- Pumps about 11 m³/h of water upward through a pool cleaner, against a few kPa at most.
- Motor: upright, 2,800 rpm, 0.17 N m, 0.24 at its current limit. It may be wired to turn either way.
- Shaft: 8 mm, stainless, from below. A flat 14 mm long leaves 7 mm across; the end is tapped M4 with a right-hand thread.
- Fixing: M4 x 12 screw and 12 x 1 mm washer, from above.
- Duct round the blades: 63.6 mm bore.
- Below: inlet slots end 18 mm under the shaft's end, and nothing that turns may hang beside them.
- Water carries fine sand; up to 35 °C.
- 50,000 a year.

High flow at low pressure calls for an axial propeller. At 62 mm it leaves 0.8 mm to the duct. With 46 mm pitch at 2,800 rpm the blades would screw 22 m³/h through their 28 cm²; half of that, after slip, is the flow wanted.

Three blades span 84 degrees each, 252 together. They don't overlap when seen from above, so the mould opens straight along the axis, parted along each blade's middle surface. Measured along the axis they are 2.4 mm thick, which leaves 1.7 mm square to the blade at the hub, and they thin to half at the leading and trailing edges. Filled PP is stiff and doesn't swell into the gap.

The blades are left-handed, so that the propeller turns anticlockwise from above and its drag tightens the right-hand screw. The hub is 15 mm across and 16 mm high. Its flatted bore is 13 mm deep, and the screw clamps the 3 mm web above it to the shaft. The blades stay at least 7 mm above the inlet slots.

CAD program (CadQuery, mm):

```python
"""Propeller. Its hub stands on z = 0, and the shaft's end lies at z = 13. Turns anticlockwise from above, so that its drag tightens the screw."""

import math
import cadquery as cq

SHAFT_D, SHAFT_FLAT = 8, 7
PROPELLER_D = 62
PROPELLER_PITCH = 46
BLADES = 3
BLADE_SPAN = 84
BLADE_THICKNESS = 2.4
PROPELLER_HUB_D, PROPELLER_HUB, PROPELLER_BORE_DEPTH = 15, 16, 13


def polar(radius, angle):
    return (radius * math.cos(math.radians(angle)), radius * math.sin(math.radians(angle)))


def flatted(play=0.0):
    """The section of an 8 mm shaft with its flat toward +x."""
    radius = SHAFT_D / 2 + play
    flat = SHAFT_FLAT - SHAFT_D / 2 + play
    y = math.sqrt(radius**2 - flat**2)
    return cq.Workplane("XY").moveTo(flat, -y).lineTo(flat, y).threePointArc((-radius, 0), (flat, -y)).close()


BLADE_ROWS = [(-1, 0.95, 0.5), (-2 / 3, 1, 0.85), (-1 / 3, 1, 1), (0, 1, 1), (1 / 3, 0.98, 0.95), (2 / 3, 0.92, 0.8), (1, 0.74, 0.5)]  # (round the hub, radius, thickness), as shares


def helicoid(sections):
    """A solid wound left-handed at the propeller's pitch through sections (angle, inner radius, outer radius, below, above)."""
    wires = []
    for angle, inner, outer, below, above in sections:
        z = PROPELLER_HUB / 2 + PROPELLER_PITCH * angle / 360
        points = [cq.Vector(*polar(r, -angle), z + dz) for r, dz in ((inner, -below), (outer, -below), (outer, above), (inner, above))]
        wires.append(cq.Wire.makePolygon(points, close=True))
    return cq.Workplane(obj=cq.Solid.makeLoft(wires))


r, half = PROPELLER_HUB_D / 2, BLADE_THICKNESS / 2
blade = helicoid([(share * BLADE_SPAN / 2, r - 1, reach * PROPELLER_D / 2, half * thick, half * thick) for share, reach, thick in BLADE_ROWS])
propeller = (
    cq.Workplane("XZ")
    .polyline([(0, 0), (r - 0.1, 0), (r, PROPELLER_HUB / 2), (r - 0.1, PROPELLER_HUB), (0, PROPELLER_HUB)])
    .close()
    .revolve(360, (0, 0), (0, 1))
)
for i in range(BLADES):
    propeller = propeller.union(blade.rotate((0, 0, 0), (0, 0, 1), 60 + i * 360 / BLADES))

propeller = propeller.cut(flatted(0.14).extrude(PROPELLER_BORE_DEPTH, taper=0.55))
propeller = propeller.cut(cq.Workplane("XY").circle(2.15).extrude(PROPELLER_HUB))

result = propeller
```
